- Keep rinsing water and dilute acid out of a small electronics room, closed by a screwed plastic lid.
- Datum: the room's axis.
- Lower face: a flat plastic ring from 36 mm inside to 49 mm outside diameter, with a 0.5 mm chamfer at its outer edge.
- Upper face: the floor of a recess in the lid, 49.1 mm across. Closed, the two faces stand 0.8 mm apart on a hard stop.
- Three M3 screws cross the gap on a 21.5 mm radius, at 90°, 210° and 330°, and end in blind holes.
- Three pockets, 8.1 mm across with 0.3 mm chamfers, on a 19 mm radius, open in the upper face between the screws. They must stay on the dry side.
- The lid is opened only for repair. Temperature up to 40 °C.
- Yearly need: 160.

The hard stop fixes the gap, so thickness alone sets the squeeze. Silicone sheet of 1 mm closes to 0.8 mm, which is 20%: enough to seal between flat faces without bowing a plastic lid.

The ring fills the whole land, 49 mm outside and 36 mm inside. The full width is needed because the pockets, with their chamfers, reach out to 23.35 mm radius. The lower face is flat to 24 mm, so only 0.65 mm of squeezed rubber keeps them dry there. That is the weak spot, to be tested under the tap.

The screw holes are 3.2 mm, close round the M3 shanks, and leave 1.4 mm of rubber outside and 1.9 mm inside. A little liquid may follow a screw down, but the holes below are blind and the inner band bars the way to the room.

A laser cuts the outline and holes from sheet, so 160 a year need no die.

The part in CadQuery (millimetres):

```python
"""Lid gasket. Seals the board's room; the lid's screws pass through it into blind holes."""

import math
import cadquery as cq

CUP_SPIGOT = 49
CUP_BORE = 36
CUP_SCREW_R = 21.5
CUP_ANGLES = (90, 210, 330)
GASKET_T = 1
GASKET_HOLE = 3.2


def around(r, angles, x=0, y=0):
    return [(x + r * math.cos(math.radians(a)), y + r * math.sin(math.radians(a))) for a in angles]


CUP_SCREWS = around(CUP_SCREW_R, CUP_ANGLES)

result = (
    cq.Workplane("XY")
    .circle(CUP_SPIGOT / 2)
    .circle(CUP_BORE / 2)
    .pushPoints(CUP_SCREWS)
    .circle(GASKET_HOLE / 2)
    .extrude(GASKET_T)
)
```
